On top of an aircraft's right fin lies the tailplane, and this piece joins them. Measure x forward from the fin's trailing edge and y up the fin from the boom. The fin's 1 mm skins end at y 555, where it is 358 mm deep in chord and 40 thick. Its tubular spar, 20 mm in diameter, ends at x 200, y 575, with a cable inside. A plywood rear spar, 9 mm thick, closes the fin from x 107 to 116 and ends at y 555 too. The rudder turns behind x 107 and reaches y 572. The tailplane's curved underside crosses at about y 586 to 605 and lies 14° off square to the fin, whose top leans inboard. Two M6 screws come down through it at x 284, y 586 and x 141, y 605, and a 13.8 mm cable socket sits between them at x 200. It passes about 300 N up or down. Twelve a year.

The cap has a fin's section below and the hollow of a tailplane's underside above, set at 14° to each other. Milling that from solid would take several set-ups; sintered PA12 gives it directly, as a handed piece.

The load enters at two screws, so each has a post, 15 mm thick, for an M6 insert. The posts end in spigots, 11 mm in diameter and 2 mm high, that locate the tailplane, so the screws need only clamp. The roof under the tailplane is 2.5 mm thick, and a 2.4 mm web along the middle ties it to the posts.

Downward, a socket of 20.3 mm takes the spar's end, and a 10 mm lip gives the skins a seat. The cable socket's bore lies straight above the spar, so the cable comes up with hardly a bend. The rear is cut away to y 575, which leaves the rudder 3 mm. The cap is open below, and the powder leaves there.

The model, in FreeCAD:

```python
"""Fin cap right. x runs aft from the fin's trailing edge, so places forward of it are negative; y runs up the fin. TAIL_BOLTS and LOOM_PLUG_X count from the tailplane's trailing edge instead, and TAIL_BOLT_Y outward from its middle."""

import math
import FreeCAD as App
import Part
from FreeCAD import Vector

THIN_SKIN = 1
BOND = 0.1
BOND_PLAY = 0.3
PLY = 9
TRAILING_X = 1735
INCIDENCE = 1.7
EDGE = 1.6
BOOM_Y = 755
BOOM_Z = 715.2
LIP = 10
PRINT_WALL = 1.6
END_WALL = 1.2
FLAP_CHORD, FLAP_NOSE, COVE, REAR_SPAR_X, FLAP_GAP = 95, 10, -104, -107, 3
FLAP_SLOPE = math.degrees(math.asin((FLAP_NOSE - EDGE) / FLAP_CHORD))
RUDDER = (-135, 572, 85)
FIN_ROWS = [(-230, 318, 18), (-36, 520, 30), (630, 338, 19)]
FIN_X = 1972
FIN_CANT = 14
FIN_RAKE = 4
FIN_SKIN = (70, 555)
TAIL_CREST = 0.28
FIN_SPAR_X = -200
FIN_SPAR = (20, 1, 10, 575)
TAIL_X = 3856
TAIL_Z = 1270
TAIL_CHORD = 495
TAIL_HIGH = 31
TAIL_BOLTS, TAIL_BOLT_Y = [(-374, 32, 75), (-230, 25, 60)], 609  # x, height of the seat, length
CAP_SPIGOT = (11, 2)
LOOM_PLUG = (13.8, 14, 10, 8)
LOOM_PLUG_X = -290
INSERTS = {4: 6, 6: 12, 8: 12}
X_AXIS, Y_AXIS, Z_AXIS = Vector(1, 0, 0), Vector(0, 1, 0), Vector(0, 0, 1)
BOOM = App.Placement(Vector(TRAILING_X, BOOM_Y, BOOM_Z), App.Rotation(Y_AXIS, INCIDENCE))
FIN_IN_BOOM = App.Placement(Vector(FIN_X, 0, 0), App.Rotation(X_AXIS, 90 + FIN_CANT) * App.Rotation(Z_AXIS, -FIN_RAKE))
FIN = BOOM * FIN_IN_BOOM
TAIL = App.Placement(Vector(TAIL_X, 0, TAIL_Z), App.Rotation(Y_AXIS, INCIDENCE))


def pos(x, y, z):
    return App.Placement(Vector(x, y, z), App.Rotation())


def block(x0, x1, y0, y1, z0, z1):
    return Part.makeBox(x1 - x0, y1 - y0, z1 - z0, Vector(x0, y0, z0))


def rod(d, start, end):
    way = Vector(*end) - Vector(*start)
    return Part.makeCylinder(d / 2, way.Length, Vector(*start), way)


def pegs(d, places, depth):
    """Cylinders that go down from each place."""
    return [Part.makeCylinder(d / 2, depth, Vector(0, 0, -depth)).transformed(place.toMatrix()) for place in places]


def flank(chord, high, crest, slope, sink=0, end=0):
    """One side of an aerofoil whose trailing edge is x = 0, sink under its face: points for a chain of arcs from the nose over the crest, then one straight to end."""
    k, crest = math.tan(math.radians(slope)), crest * chord
    run = 2 * (chord - crest - (high - EDGE) / k)
    curve = [(crest * u * u - chord, high * (1.6 * u - 0.4 * u ** 2 - 0.2 * u ** 4), 2 * crest * u, high * (1.6 - 0.8 * u - 0.8 * u ** 3)) for u in (i / 20 for i in range(21))]
    curve += [(crest - chord + run * u, high - k * run * u * u / 2, 1, -k * u) for u in (i / 10 for i in range(1, 11))]
    return [*((x + sink * dz / math.hypot(dx, dz), z - sink * dx / math.hypot(dx, dz)) for x, z, dx, dz in curve), (end, EDGE - k * end - sink * math.hypot(1, k))]


def tapered(rows, y, outline):
    """The outline at station y, on straight lines between those of the rows."""
    a, b = next((a, b) for a, b in zip(rows, rows[1:]) if y <= b[0] or b is rows[-1])
    return [tuple(u + (v - u) * (y - a[0]) / (b[0] - a[0]) for u, v in zip(p, q)) for p, q in zip(outline(*a[1:]), outline(*b[1:]))]


def fin_side(y, sink=0, end=COVE):
    return tapered(FIN_ROWS, y, lambda *row: flank(*row, TAIL_CREST, FLAP_SLOPE, sink, end))


def tail_side(y, sink=0, end=COVE):
    return flank(TAIL_CHORD, TAIL_HIGH, TAIL_CREST, FLAP_SLOPE, sink, end)


def chain(points, y):
    p = [Vector(x, y, z) for x, z in points]
    return [*(Part.Arc(*p[i:i + 3]).toShape() for i in range(0, len(p) - 2, 2)), Part.LineSegment(*p[-2:]).toShape()]


def foil(side, y, sink, end):
    """The whole outline at station y."""
    upper = side(y, sink, end)
    lower = [(x, -z) for x, z in upper]
    back = Part.LineSegment(Vector(end, y, upper[-1][1]), Vector(end, y, lower[-1][1])).toShape()
    return Part.Wire([*chain(upper, y), back, *reversed(chain(lower, y))])


def plank(side, stations, sink=0, end=0):
    return Part.makeLoft([foil(side, y, sink, end) for y in stations], True, True)


def lip(side, start, stop, end):
    """The spigot on which two skins are bonded."""
    sink = THIN_SKIN + BOND
    return plank(side, (start, stop), sink, end).cut(plank(side, (start - 1, stop + 1), sink + PRINT_WALL, end - PRINT_WALL))


def height_at(line, x):
    a, b = next((a, b) for a, b in zip(line, line[1:]) if b[0] >= x)
    return a[1] + (b[1] - a[1]) * (x - a[0]) / (b[0] - a[0])


RUDDER_BAY = block(REAR_SPAR_X, 10, RUDDER[0] - FLAP_GAP, RUDDER[1] + FLAP_GAP, -50, 50)
WEB_X = REAR_SPAR_X - PLY
TAIL_IN_FIN = FIN.inverse() * TAIL


def tail_underside(x):
    return -height_at(tail_side(0), x)


def cap_inserts():
    return [pos(x, TAIL_BOLT_Y, tail_underside(x) + CAP_SPIGOT[1]) for x, _, _ in TAIL_BOLTS]


TAIL_PLUG_AT = pos(LOOM_PLUG_X, TAIL_BOLT_Y, tail_underside(LOOM_PLUG_X) - 1)


def make_fin_cap_right():
    """The top of the fin, shaped to the tailplane's underside; each insert lies flush in a spigot on which the tailplane is clamped."""
    start = FIN_SKIN[1]
    top = FIN_ROWS[-1][0] + 10

    def tailplane(grow):
        parts = [block(-600, 50, 500, 700, -FLAP_NOSE - 5 - grow, 100), plank(tail_side, (500, 700), -grow)]
        return [part.transformed(TAIL_IN_FIN.toMatrix()) for part in parts]

    room = plank(fin_side, (start - 1, top), THIN_SKIN + BOND + END_WALL, WEB_X - PRINT_WALL)
    room = room.cut(tailplane(2.5))
    room = room.cut([block(-500, 0, start - 2, top, -1.2, 1.2), rod(FIN_SPAR[0] + 6, (FIN_SPAR_X, start - 2, 0), (FIN_SPAR_X, top, 0))])
    room = room.cut(pegs(15, [TAIL_IN_FIN * p * pos(0, 0, 5) for p in cap_inserts()], INSERTS[6] + 10))

    cap = plank(fin_side, (start, top))
    cap = cap.cut([RUDDER_BAY, *tailplane(0)])
    cap = cap.cut(room)
    cap = cap.fuse(lip(fin_side, start - LIP, start, WEB_X - BOND))
    cap = cap.cut(rod(FIN_SPAR[0] + BOND_PLAY, (FIN_SPAR_X, start - 1, 0), (FIN_SPAR_X, FIN_SPAR[3] + 0.5, 0)))
    cap = cap.fuse(pegs(CAP_SPIGOT[0], [TAIL_IN_FIN * p for p in cap_inserts()], 2 * CAP_SPIGOT[1])).removeSplitter()
    cap = cap.cut(pegs(LOOM_PLUG[0] + BOND_PLAY, [TAIL_IN_FIN * TAIL_PLUG_AT * pos(0, 0, 4)], 26))
    return cap.cut(pegs(7, [TAIL_IN_FIN * p * pos(0, 0, 4) for p in cap_inserts()], INSERTS[6] + 6))


result = make_fin_cap_right()
Part.show(result)
```
